A garden tap shuts when its stem presses this seal down onto a raised seat in the body.

1. The seal sits in a round cup in the stem's foot, 12.7 mm inside and 2.5 mm deep.
2. An M4 pan-head screw with an 8 mm head passes through its centre into the cup's floor. The head has to enter the seat's 9 mm bore.
3. The seat's flat land runs from 9.6 to 12.2 mm diameter.
4. When sealed, the cup's rim must stay at least 0.8 mm above the land, so that metal never touches it.
5. It seals 8.6 bar with 1.5 N m or less on the handle, while turning against the land.
6. Water reaches 70 °C. Users replace the seal themselves.
7. 200,000 a year, plus spares.

A plain flat ring does this job and can be fitted either way up, which suits a spare part. I cut it from cured nitrile sheet on a steel-rule die; nitrile suits the warm water and is soft enough to seal at hand torque.

The outside matches the cup at 12.7 mm, so the wall supports the rubber and it cannot spread there. The thickness is a sum: 2.5 mm in the cup, 1 mm of clearance under the rim and 0.5 mm of squeeze make 4 mm. The squeeze is then 12.5%.

The 4.2 mm hole clears the screw. It leaves a web of 4.25 mm, so neither hole nor web is narrower than the sheet is thick, and the die cuts both cleanly.

The part in FreeCAD (millimetres):

```python
"""Seat washer. Its free shape: the seat's rim and the screw's head sink into it."""

import FreeCAD as App
import Part
from FreeCAD import Vector

SEAL_D, SEAL_T, SEAL_HOLE = 12.7, 4, 4.2  # seat washer: the diameter of trade size 00
outside = SEAL_D
hole = SEAL_HOLE
thickness = SEAL_T

result = Part.makeCylinder(outside / 2, thickness).cut(Part.makeCylinder(hole / 2, thickness))
Part.show(result)
```
